A motor's angle sensor has to be turned to its electrical zero and then locked. This part does the locking. The datum is the rear face of the sensor's seat, on the shaft axis.

- The sensor's flange is 55 mm across, with a 0.3 mm edge chamfer, and stands 0.5 mm proud of the datum. Its body behind the flange is 52 mm across.
- The seat has three M4 threads on a 65 mm circle, at 60°, 180° and 300° from the sensor's leads.
- Six leads leave the side of the body in a bunch about 6.5 mm wide, starting about 5 mm behind the flange. They are already in place when this part is fitted from behind.
- The sensor must turn freely until the screws are tight.
- Dry, about 110 °C. One per motor, 3,000 a year.

The sensor turns under the clamp, so the clamp needs no slots: one flat ring with three 4.5 mm holes does it. The 52.5 mm bore clears the body by 0.25 mm a side and still catches about 0.9 mm of flat flange. Because the flange stands proud, the ring presses on it before it can meet the seat.

A closed ring could not pass the leads, so it has a 16 mm opening midway between two screws. Its corners are rounded 1.5 mm to spare the insulation.

The ring is 76 mm across and 3 mm thick, which stays clear of the leads behind it. The screws take only 0.5 N m, which is 0.5 / (0.2 × 0.004) = 625 N each. It is laser-cut from DC01 sheet, deburred and zinc-plated.

The part in CadQuery (millimetres):

```python
"""Clamp ring. z = 0 is its face on the sensor's flange, 0.5 mm behind the datum, and +z points forward, into the seat."""

import math
import cadquery as cq

CLEAR = {3: 3.4, 4: 4.5, 5: 5.5, 8: 9}
RETAINER_CIRCLE = 65
RESOLVER_D = 52
LEADS_ANGLE = 115
LEADS_GAP = 16
RETAINER_D = 76
CLAMP_T = 3


def polar(radius, degrees):
    return radius * math.cos(math.radians(degrees)), radius * math.sin(math.radians(degrees))


CLAMP_SCREWS = [polar(RETAINER_CIRCLE / 2, LEADS_ANGLE + 60 + 120 * i) for i in range(3)]

# The gap for the leads is cut along +x, then turned to its angle
ring = (
    cq.Workplane("XY")
    .circle(RETAINER_D / 2)
    .circle(RESOLVER_D / 2 + 0.25)
    .extrude(-CLAMP_T)
    .cut(cq.Workplane("XY").box(RETAINER_D, LEADS_GAP, 4 * CLAMP_T, centered=(False, True, True)))
    .edges("|Z")
    .fillet(CLAMP_T / 2)
    .rotate((0, 0, 0), (0, 0, 1), LEADS_ANGLE)
)

screw_holes = cq.Workplane("XY").pushPoints(CLAMP_SCREWS).circle(CLEAR[4] / 2).extrude(-CLAMP_T)

result = ring.cut(screw_holes)
```
